- Turns a hollow output hub at 17.5 rpm, one tooth for each turn of the worm: 80:1.
- Worm: nitrided steel, single start, right-hand, lead 3.14, pitch diameter 19, tip 21, 20° flanks, thread 1.37 thick at pitch. Its axis crosses square, 49.5 mm from the wheel's axis, in the wheel's mid-plane.
- Hub: seat 44.03; key 12 × 8 × 20, centred, standing 3 above the seat. A collar and a circlip face the wheel 11 either side of mid-plane; bearings begin at 17.
- It enters sideways through an 87.5 bore with the worm already in place.
- Tooth load 1,250 N, either direction, for 4,000 h; sliding 1.4 m/s in oil.
- The gear hobber feeds along the gear's axis only.
- Yearly need: 20,000.

Sliding at 1.4 m/s under 1,250 N against hard steel calls for bronze. CuSn12 is sand-cast as a ring, then turned and broached.

The teeth are throated, so that they bear along lines instead of near points. An axial-feed hobber cannot cut that shape, so they are milled from the finished bore. This is slow, and the volume really calls for a radial-feed hobber. Tooth roots are round to ease bending stress.

Entry limits the outside diameter. Between the worm's underside, 39 above the axis, and the bore's wall, 43.75 below, there are 82.75 mm; the wheel is 82.5. The toothed face is 12 wide.

The boss is 22 wide and fills the space between collar and circlip. Its 62 mm diameter leaves 5 mm outside the keyway's corners. The bore is 44, a shrink fit of 0.03 that centres the teeth; the key takes the torque when heat loosens the bronze.

CAD program (FreeCAD, mm):

```python
"""Worm wheel."""

import FreeCAD as App
import Part
from FreeCAD import Vector
from math import atan2, degrees, hypot, pi, radians, sqrt, tan, tau

CENTRES = 49.5
LEAD_IN = 0.8
MODULE = 1
TEETH = 80
PRESSURE = 20
LEAD, FLANK, WHEEL_PITCH_R = pi * MODULE, tan(radians(PRESSURE)), MODULE * TEETH / 2
WORM_PITCH_R = CENTRES - WHEEL_PITCH_R
WORM_D = 2 * (WORM_PITCH_R + MODULE)
WHEEL_D = 82.5
WHEEL_FACE = 12
WHEEL_SEAT_D = 44
WHEEL_BOSS_D = 62
WHEEL_WIDTH = 22
KEY = (12, 8, 20)
WHEEL_KEY_TO = WHEEL_SEAT_D / 2 + 3.3
AXIS = Vector(0, 0, 1)


def gap_section(z):
    """The gap that a full thread of the worm rolls out of the wheel in the plane z, with a round root; the worm lies along y at +x."""
    def flank(below, side):
        r = hypot(below, z)
        y = side * (LEAD / 4 - (r - WORM_PITCH_R) * FLANK) + LEAD * atan2(z, below) / tau
        slope = -side * FLANK * below / r - LEAD * z / (tau * r * r)
        touch = (WORM_PITCH_R - below) / slope  # where the flank's normal meets the pitch line
        turn = App.Rotation(AXIS, degrees((y - touch) / WHEEL_PITCH_R))
        return turn.multVec(Vector(CENTRES - below, touch, z))

    crest = sqrt((WORM_D / 2) ** 2 - z * z)
    left, right = ([flank(crest - depth * MODULE, side) for depth in (0, 1, 2.2)] for side in (-1, 1))
    up = Part.Arc(*left).toShape()
    across = Part.LineSegment(left[-1], right[-1]).toShape()
    down = Part.Arc(*right[::-1]).toShape()

    # the root leaves the right flank along its tangent
    chord = left[0] - right[0]
    ahead = down.tangentAt(down.LastParameter) * chord.Length + chord
    middle = right[0] + ahead * (chord.dot(chord) / (2 * ahead.dot(chord)))
    root = Part.Arc(right[0], middle, left[0]).toShape()
    return Part.Wire([up, across, down, root])


sections = [gap_section(part * (WHEEL_FACE / 2 + 0.2)) for part in (-1, -0.75, -0.4, 0, 0.4, 0.75, 1)]
gap = Part.makeLoft(sections, True, False, False, 8)
gaps = [gap.rotated(Vector(0, 0, 0), AXIS, (i + 0.5) * 360 / TEETH) for i in range(TEETH)]

wheel = Part.makeCylinder(WHEEL_D / 2, WHEEL_FACE, Vector(0, 0, -WHEEL_FACE / 2))
wheel = wheel.cut(Part.makeTorus(CENTRES, WORM_PITCH_R - MODULE))  # throat
wheel = wheel.cut(gaps).removeSplitter()

base = Vector(0, 0, -WHEEL_WIDTH / 2)
wheel = wheel.fuse(Part.makeCylinder(WHEEL_BOSS_D / 2, WHEEL_WIDTH, base)).removeSplitter()
wheel = wheel.cut(Part.makeCylinder(WHEEL_SEAT_D / 2, WHEEL_WIDTH, base))
seat_edges = [e for e in wheel.Edges
              if isinstance(e.Curve, Part.Circle) and abs(2 * e.Curve.Radius - WHEEL_SEAT_D) < 0.01]
wheel = wheel.makeChamfer(LEAD_IN, seat_edges)
wheel = wheel.cut(Part.makeBox(WHEEL_KEY_TO, KEY[0], WHEEL_WIDTH, Vector(0, -KEY[0] / 2, -WHEEL_WIDTH / 2)))

result = wheel
Part.show(result)
```
